When our toy quadcopter flies into a wall, its 10.5 g pouch cell must not slam into the ends of its bay. I want one cushion that serves three places, so that the bench stocks a single item.

Take x from the bay's centreline. The first place is the cell's front end, 19 mm wide and 6.5 mm high. It faces a wall 6.3 mm high that stops at x 7.5, because the cell's leads pass beyond it. The second is the rear end, 20 x 7.5 mm, facing a wall of the same height across the bay. The third is above the battery plug and socket, which lie flat as a block 11 mm long and 4 mm wide and must not rattle. In all three the gap to fill is 2.2 mm. The bench has glue. That makes 600,000 a year.

All three gaps are 2.2 mm, so one thickness can serve them. I take firm foam 3 mm thick. Fitted, it is squeezed by 0.8 mm, or 27 %, and touches the cell from the start, so the cell gets no run-up before it is stopped.

The outline follows the tightest place, the front wall. Centred on the bay, 15 mm of width ends at x 7.5, just where the leads pass. A height of 6 mm fits the 6.3 mm wall. The same 15 x 6 mm covers the 11 x 4 mm plug block with room to spare for careless placing.

It is a flat rectangle with 0.5 mm corner radii, die-cut from sheet and glued to its wall or to the roof of the bay. It works either way up and either end first, but it can still be glued on wrongly: its long side must lie across the bay in all three places, and at the front it must not stand out past the wall's end at x 7.5, where the leads pass.

The part in CadQuery (millimetres):

```python
"""Cell buffer."""

import cadquery as cq

CELL_BUFFER = (15, 6, 3)  # firm foam at both ends of the pack, and over its plug
PAD_R = 0.5
size = CELL_BUFFER

pad = (
    cq.Workplane("XY")
    .box(size[0], size[1], size[2], centered=(True, True, False))
    .edges("|Z")
    .fillet(PAD_R)
)

result = pad
```
